The last link but one of a welding robot swings between the cheeks of a fork and carries the turning tool flange. Take the wrist centre as datum. On the near side the swing reducer's output (42 mm pilot, eight M5 on a 24 mm circle, 4 mm dowel 17 mm ahead of its axis) bears 43 mm out; on the far side a trunnion with a 32 mm spigot and four M4 on 41 bears 72 mm out. The flange's bearing cartridge, 88 mm across with eight M3 on 98, seats 188 mm ahead. Its drive, in a 40 mm sleeve parallel to the tool axis and 48 mm to the far side, meets the trunnion's shaft in greased mitre gears; two M6 from below, 38 and 55 mm ahead, hold the sleeve. For zeroing, a feeler on the fork finds a notch in the near flank, 58 mm ahead and 7 mm down, and an M6 gauge cartridge underneath, 126 mm ahead, feels the flange's ring nut. A torch cable 42 mm thick passes through the middle and bends as the head swings. Static load is 34 N m, and the brake can bring 110. Spatter, IP54; 400 a year.

Bearings, a gear train and a free cable way must share one light body at the arm's end. I sand-cast it in A356, lying flat, with round cores for the bores, and bore it from five sides.

An open slot through the middle lets the cable swing. The A6 drive sits beside it in a barrel, 48 mm off the tool axis, with a 40 mm bore from the rear that crosses the 32 mm bore for the trunnion. The narrowest place for the cable is 47 mm, between the reducer's screw heads and the boss round the mouth of the cross bore, which a pressed-in cap 4 mm wide closes. The barrel's wall alone would leave the cap as little as 1.7 mm of bore to sit in, so the boss runs right round, 42 mm across, with its end 22.5 mm from the centre, and holds the cap over all its 4 mm.

The near hub has a 10 mm floor. Eight M5 at 11 kN press it onto the reducer: 8 x 11 kN x 0.15 x 12 mm = 158 N m by friction, above the brake's 110. Their heads would dent cast aluminium, so a seat is milled for a hard plate under them. The dowel only clocks the head and has a slot.

The front is bored 88 mm for the cartridge, then 80 mm for the gears. Ports underneath take grease nipples and outlet screws.

CAD program (build123d, mm):

```python
"""Wrist head."""

import math
from collections import namedtuple
from build123d import *

UP, DOWN, FRONT, REAR, NEAR, FAR = (0, 0, 1), (0, 0, -1), (-1, 0, 0), (1, 0, 0), (0, -1, 0), (0, 1, 0)
ORIGIN = (0, 0, 0)
CUT = Mode.SUBTRACT
PITCH = {3: 0.5, 4: 0.7, 5: 0.8, 6: 1, 8: 1.25, 10: 1.5, 12: 1.75, 14: 1.5, 16: 1.5}  # M14 and M16 are fine threads
CLEAR = {3: 3.4, 4: 4.5, 5: 5.5, 6: 6.6, 8: 9, 10: 11, 12: 13.5}  # ISO 273, medium
WASHERS = {5: (5.3, 10, 1), 8: (8.4, 16, 1.6), 12: (13, 24, 2.5)}  # ISO 7089: bore, outside, thickness
STOCK, DRAFT, WALL_DRAFT, LEAD_IN = 3, 1.5, 1, 0.5
DRILL_POINT, TWIST_DRILL_POINT, SUNK_HEAD = 140, 118, 2.24  # an ISO 10642 head is 2.24 diameters across


def plane(at, up, spin=0):
    """A work plane at a point, turned by spin about its normal."""
    across = Vector(0, 1, 0) if abs(up[0]) == 1 else Vector(1, 0, 0) - Vector(up) * up[0]
    return Plane(at, across.rotate(Axis(ORIGIN, up), spin), up)


def place(at, up, spin=0):
    return plane(at, up, spin).location


def along(at, way, distance):
    return tuple(Vector(at) + Vector(way) * distance)


def polar(radius, angle):
    return radius * math.cos(math.radians(angle)), radius * math.sin(math.radians(angle))


def circle_of(count, d, at, up, start=None):
    """Points on a bolt circle; they straddle the axes unless a start angle is given."""
    first = 180 / count if start is None else start
    return [tuple(plane(at, up).from_local_coords(polar(d / 2, first + 360 * k / count))) for k in range(count)]


def rectangle(u0, u1, v0, v1, r=0):
    """Outlines are lists of corners (u, v, radius), anticlockwise."""
    return [(u0, v0, r), (u1, v0, r), (u1, v1, r), (u0, v1, r)]


Cut = namedtuple("Cut", "kind name shape at depth above islands twist", defaults=(0, 0, (), False))


class Bolts(namedtuple("Bolts", "size length grip up at")):
    """A screwed joint: the heads bear at these points, and the thread begins one grip below."""

    def holes(self, name, above=0):
        return Cut("drill", name, CLEAR[self.size], self.at, self.grip + 1, above)

    def taps(self, name):
        return Cut("tap", name, self.size, self.mouths(), math.ceil(self.length - self.grip + 2 * PITCH[self.size]))

    def mouths(self):
        return [along(p, self.up, -self.grip) for p in self.at]

    def washer_seats(self):
        return [along(p, self.up, -WASHERS[self.size][2]) for p in self.at]

    def places(self, frame=Location()):
        return [frame * place(p, self.up) for p in self.at]


def bolt_circle(count, size, length, grip, d, at, up, start=None):
    return Bolts(size, length, grip, up, circle_of(count, d, at, up, start))


def dowel_slot(name, d, length, at, room):
    """Where a pilot centres a piece, its dowel only clocks it: the slot points at the axis, and leaves that room each way."""
    half = (d + DOWEL_PLAY) / 2
    return Cut("slot", name, rectangle(-half - room, half + room, -half, half, half - LEAD_IN), [at], length / 2 + LEAD_IN)


def zeroing_notch(at, twist=True):
    return Cut("drill", "zeroing notch", NOTCH_D, [at], 0.3, 1, twist=twist)


HAND_LENGTH = 200
GAUGE_SEAT = 18
NOTCH_D = 5
DOWEL_PLAY = 0.04
WRIST_FLOAT = 1
A5_GEAR_REACH = 17
A5_OUTPUT_D = 42
A5_OUTPUT_PCD = 24
SPUR_MODULE = 1
PINION_TEETH = 22
RING_TEETH = 74
DOWEL_D = 4
DOWEL_LENGTH = 12
A5_SEAT_Y = -60
A5_GAUGE_AT = (-58, -61, -7)
HEAD_FRONT, HEAD_REAR, HEAD_NEAR, HEAD_FAR, HEAD_D = -188, 26, -45, 72, 108
HEAD_ROWS = [(-170, -53, 53, 53, 50), (-132, -47, 56, 48, 24), (-96, -45, 56, 44, 18), (-50, -44, 54, 37, 12), (0, -44, 50, 39, 10)]  # x, near, far, half height, corner
HEAD_BOSS, HEAD_BOSS_Y = [(-176, -30, 3), (-122, 0, 4), (-176, 30, 3)], -53.5  # the nose runs out in a wedge on the near flank
HEAD_SLOT, BARREL_SECTION = [(-108, -29, 24), (80, -29, 0), (80, 44, 0), (-108, 44, 6)], (25, 43)
DRIVE_Y = SPUR_MODULE * (PINION_TEETH + RING_TEETH) / 2
A6_APEX, DRIVE_BORE, CROSS_BORE, CAP_BOSS_Y = (0, DRIVE_Y, 0), 40, 32, 22.5
GEARBOX_X = -117
GEARBOX_SHAFT = 25.5
PASSAGE = 50
CARTRIDGE_D = 88
RING_NUT_AT = 70
A5_OUTPUT_SCREWS = 8
A5_HUB_FLOOR = 10
CLAMP_PLATE_D = 38
CLAMP_PLATE = 3
CLAMP_SEAT_Y = A5_SEAT_Y + A5_GEAR_REACH + A5_HUB_FLOOR
A5_OUTPUT_BOLTS = bolt_circle(A5_OUTPUT_SCREWS, 5, 25, A5_HUB_FLOOR + CLAMP_PLATE, A5_OUTPUT_PCD, (0, CLAMP_SEAT_Y + CLAMP_PLATE, 0), FAR)
DOWEL_PCD = 34
A5_DOWEL_AT = (-DOWEL_PCD / 2, A5_SEAT_Y + A5_GEAR_REACH, 0)
GEAR_ROOM_END = -119
SPINDLE_CORE = 72
TRUNNION_LENGTH = 16
GREASE_INLETS, GREASE_OUTLETS, NIPPLE_THREAD = [(-10, DRIVE_Y, -36), (-136, DRIVE_Y, -36)], [(12, DRIVE_Y, -36), (-136, -20, -45)], 6
TRUNNION_BOLTS = bolt_circle(4, 4, 22, TRUNNION_LENGTH, 41, (0, HEAD_FAR + TRUNNION_LENGTH, 0), FAR)
CARTRIDGE_BOLTS = bolt_circle(8, 3, 12, 4.5, 98, (HEAD_FRONT - 4.5, 0, 0), FRONT)
LOCK_BOLTS = Bolts(6, 20, 12, DOWN, [(x, DRIVE_Y, -DRIVE_BORE / 2 - 12) for x in (-38, -55)])  # they draw the sleeve against its bore
A6_GAUGE_AT = (RING_NUT_AT + 4 - HAND_LENGTH, 0, -46)
HEAD_CUTS = {
    FRONT: [Cut("mill", "front face", HEAD_D + 20, [(HEAD_FRONT, 0, 0)], 0, 6), Cut("seat", "cartridge seat", CARTRIDGE_D, [(HEAD_FRONT, 0, 0)], 45),
            Cut("mill", "gear room", 80, [(HEAD_FRONT + 45, 0, 0)], GEAR_ROOM_END - HEAD_FRONT - 45), CARTRIDGE_BOLTS.taps("cartridge screws")],
    REAR: [Cut("mill", "barrel face", rectangle(14, 84, -52, 52, 10), [(HEAD_REAR, 0, 0)], 0, 6), Cut("seat", "drive bore", DRIVE_BORE, [(HEAD_REAR, DRIVE_Y, 0)], HEAD_REAR - GEARBOX_X),
           Cut("spot", "pinion room", 26, [(GEARBOX_X, DRIVE_Y, 0)], GEARBOX_SHAFT + 1.5),
           Cut("mill", "seat of the clamp plate", rectangle(0, 20, -28, 28, 8), [(-CLAMP_PLATE_D / 2 - 2, CLAMP_SEAT_Y, 0)], 0, 65)],
    FAR: [Cut("mill", "trunnion face", 76, [(0, HEAD_FAR, 0)], 0, 5), Cut("seat", "cross bore", CROSS_BORE, [(0, HEAD_FAR, 0)], 51), TRUNNION_BOLTS.taps("trunnion screws")],
    NEAR: [Cut("mill", "gate stub", 36, [(0, HEAD_NEAR - 5, 0)], 0, 10), Cut("mill", "hub face", 104, [(0, HEAD_NEAR, 0)], 0, 5), Cut("seat", "reducer pilot", A5_OUTPUT_D, [(0, HEAD_NEAR, 0)], A5_SEAT_Y + A5_GEAR_REACH - HEAD_NEAR),
           Cut("drill", "reducer screws", CLEAR[5], A5_OUTPUT_BOLTS.mouths(), 11), dowel_slot("dowel slot", DOWEL_D, DOWEL_LENGTH, A5_DOWEL_AT, WRIST_FLOAT), zeroing_notch((A5_GAUGE_AT[0], HEAD_ROWS[-1][1], A5_GAUGE_AT[2]), False)],
    DOWN: [Cut("spot", "screw seats", 11, LOCK_BOLTS.at, 0, 12), LOCK_BOLTS.holes("lock screws"), Cut("spot", "grease seats", 12, GREASE_INLETS + GREASE_OUTLETS, 0, 10),
           Cut("tap", "grease ports", NIPPLE_THREAD, GREASE_INLETS + GREASE_OUTLETS, 19), Cut("drill", "grease way", 4, GREASE_INLETS[1:], 25),
           Cut("spot", "gauge seat", GAUGE_SEAT, [A6_GAUGE_AT], 0, 4), Cut("tap", "A6 gauge cartridge", 6, [A6_GAUGE_AT], 10)]}


def sketch(shape, on=Plane.XY):
    """A circle of that diameter, or an outline with its corners rounded."""
    if not isinstance(shape, list):
        return Face(Wire.make_circle(shape / 2, on))
    points, corners = [on.from_local_coords(c[:2]) for c in shape], []
    for before, here, after, corner in zip(points[-1:] + points, points, points[1:] + points, shape):
        if len(corner) < 3 or not corner[2]:
            corners.append([here])
            continue
        a, b = (before - here).normalized(), (after - here).normalized()
        half = math.radians(a.get_angle(b)) / 2
        leg, bulge = corner[2] / math.tan(half), corner[2] / math.sin(half) - corner[2]
        corners.append([here + a * leg, here + (a + b).normalized() * bulge, here + b * leg])
    edges = []
    for corner, following in zip(corners, corners[1:] + corners):
        edges += [Edge.make_three_point_arc(*corner)] if len(corner) == 3 else []
        edges.append(Edge.make_line(corner[-1], following[0]))
    return Face(Wire(edges))


def inset(shape, by):
    """The same shape, smaller by so much all round."""
    if not isinstance(shape, list):
        return shape - 2 * by
    corners = []
    for before, (u, v, r), after in zip(shape[-1:] + shape, shape, shape[1:] + shape):
        a, b = Vector(before[1] - v, u - before[0]).normalized(), Vector(v - after[1], after[0] - u).normalized()
        step = (a + b) * (by / (1 + a.dot(b)))
        corners.append((u + step.X, v + step.Y, r and max(r - by * math.copysign(1, a.cross(b).Z), 0.3 * r)))
    return corners


def view(at, way):
    """The plane in which outlines square to that way are drawn: (x, y), (x, z) or (y, z)."""
    upright = [p for p in (Plane.XY, Plane.XZ, Plane.YZ) if abs(p.z_dir.dot(Vector(way))) > 0.999]
    return Plane(at, upright[0].x_dir, upright[0].z_dir) if upright else plane(at, way)


def pad(shape, at, way, length, mode=Mode.ADD):
    extrude(sketch(shape, view(at, way)), length, dir=way, mode=mode)


def layers(shape, at, way, levels, mode=Mode.ADD, ruled=True):
    """A loft through the shape at each (inset, height)."""
    loft([sketch(inset(shape, by), view(along(at, way, height), way)) for by, height in levels], ruled=ruled, mode=mode)


def drafted(shape, at, way, length, mode=Mode.ADD, angle=DRAFT):
    lean = length * math.tan(math.radians(angle))
    if isinstance(shape, list):
        layers(shape, at, way, [(0, 0), (lean, length)], mode)
    else:
        spun([(0, 0), (shape / 2, 0), (shape / 2 - lean, length), (0, length)], at, way, mode)


def spun(profile, at=ORIGIN, way=UP, mode=Mode.ADD):
    """A revolve of corners (radius, height) about an axis."""
    frame = plane(at, way)
    revolve(sketch(profile, Plane(at, frame.x_dir, -frame.y_dir)), Axis(at, way), mode=mode)


def parted(part, *faces):
    """The part with draft on these upright faces (a point, the way out): they lean back from the parting at z = 0."""
    reach = part.bounding_box().diagonal
    lean = reach * math.tan(math.radians(WALL_DRAFT))
    with BuildPart() as leaning:
        add(part)
        for at, way in faces:
            extrude(sketch([(0, 0), (-lean, -reach), (1, -reach), (1, reach), (-lean, reach)], Plane(at, way, Vector(way).cross(Vector(UP)))), reach, both=True, mode=CUT)
    return leaning.part


def tap_drill(size):
    return round(size - PITCH[size] + 0.01, 1)


def hole_profile(cut):
    r, top, low = cut.shape / 2, cut.above, -cut.depth
    point = 1 / math.tan(math.radians((TWIST_DRILL_POINT if cut.twist else DRILL_POINT) / 2))
    if cut.kind == "seat":
        return [(0, 0), (0, low), (r, low), (r, -LEAD_IN), (r + LEAD_IN, 0)]
    if cut.kind == "sink":
        clear = CLEAR[cut.shape] / 2
        return [(0, 0), (0, low), (clear, low), (clear, clear - SUNK_HEAD * r), (SUNK_HEAD * r, 0)]
    if cut.kind in ("tap", "ream"):
        core, end = (tap_drill(cut.shape) / 2, low - 3 * PITCH[cut.shape]) if cut.kind == "tap" else (r - 0.1, low if cut.twist else low - 1)
        return list(dict.fromkeys([(0, top), (0, end - core * point), (core, end), (core, low), (r, low), (r, top)]))
    return [(0, top), (0, low - r * point * (cut.kind == "drill")), (r, low), (r, top)]


def removed(cut, up):
    """What one machined feature takes away."""
    first = cut.at[0]
    with BuildPart() as chips:
        if cut.kind in ("mill", "slot"):
            floor = along(first, up, -cut.depth)
            pad(cut.shape, floor, up, cut.depth + cut.above + 0.1)
            for d, centre in cut.islands:
                pad(d, along(centre, up, (Vector(floor) - Vector(centre)).dot(Vector(up))), up, cut.depth + cut.above + 1, CUT)
        else:
            spun(hole_profile(cut), first, up)
    return [Pos(Vector(at) - Vector(first)) * chips.part for at in cut.at]


def machined(cuts):
    for up, features in cuts.items():
        add([chips for cut in features for chips in removed(cut, up)], mode=CUT)


def head_section(x, near, far, half, r):
    lean = half * math.tan(math.radians(DRAFT))
    return sketch([(far, 0, 0), (far - lean, half, r), (near + lean, half, r), (near, 0, 0), (near + lean, -half, r), (far - lean, -half, r)], Plane.YZ.offset(x))


def head_barrel():
    wide, high = BARREL_SECTION
    with BuildPart() as barrel:  # oval, over the A6 drive
        spun([(0, -166), (0.55 * high, -166, 14), (high, -122, 70), (high - 2, HEAD_REAR + STOCK), (0, HEAD_REAR + STOCK + 1.5)], ORIGIN, REAR)
        scale(by=(1, wide / high, 1), about=ORIGIN)
    return barrel.part


def head_nose():
    with BuildPart() as nose:
        spun([(0, HEAD_FRONT - STOCK - 1), (HEAD_D / 2, HEAD_FRONT - STOCK - 1), (HEAD_D / 2 + 0.5, -168, 10), (45, -146), (0, -146)], ORIGIN, REAR)
    return nose.part


def head_wedge():
    with BuildPart() as wedge:
        layers(HEAD_BOSS, (0, HEAD_BOSS_Y, 0), FAR, [(0, 0), (-5, 18)])
    return wedge.part


def head_hub():
    with BuildPart() as hub:
        spun([(0, 26), (43, 26), (43, STOCK + 1 - HEAD_NEAR), (0, STOCK + 1 - HEAD_NEAR)], ORIGIN, NEAR)
    return hub.part


def head_skin():
    with BuildPart() as head:
        with Locations(A6_APEX):
            add(head_barrel())
        loft([head_section(*row) for row in HEAD_ROWS], ruled=True)
        add(parted(head_nose(), ((HEAD_FRONT - STOCK - 1, 0, 0), FRONT)))
        add(parted(head_wedge(), ((HEAD_BOSS[0][0], HEAD_BOSS_Y, 0), NEAR)))
        add(parted(head_hub(), ((0, HEAD_NEAR - STOCK - 1, 0), NEAR)))
        spun([(0, DRIVE_Y), (28, DRIVE_Y), (27, HEAD_FAR + STOCK), (0, HEAD_FAR + STOCK + 1)], ORIGIN, FAR)
    return head.part


def head_slot():
    with BuildPart() as slot:  # the torch cable swings in it
        for way in (UP, DOWN):
            drafted(HEAD_SLOT, ORIGIN, way, 70, angle=-DRAFT)
        with Locations(A6_APEX):
            add(head_barrel(), mode=CUT)
    return slot.part


def head_room():
    with BuildPart() as room:  # the cored bores
        pad(PASSAGE + 2, (HEAD_FRONT - 10, 0, 0), REAR, 104)
        pad(SPINDLE_CORE, (HEAD_FRONT - 10, 0, 0), REAR, 76)
        pad(DRIVE_BORE - 5, (GEARBOX_X + STOCK, DRIVE_Y, 0), REAR, 170)
        pad(CROSS_BORE - 8, ORIGIN, FAR, HEAD_FAR + 10)
    return room.part


with BuildPart() as head:
    add(head_skin())
    add(head_slot(), mode=CUT)
    spun([(0, -0.4), (CROSS_BORE / 2 + 5, 0.1), (CROSS_BORE / 2 + 5, DRIVE_Y), (0, DRIVE_Y)], (0, CAP_BOSS_Y, 0), FAR)  # boss for the sealing cap, right round the cross bore
    add(head_room(), mode=CUT)
    machined(HEAD_CUTS)

result = head.part
```
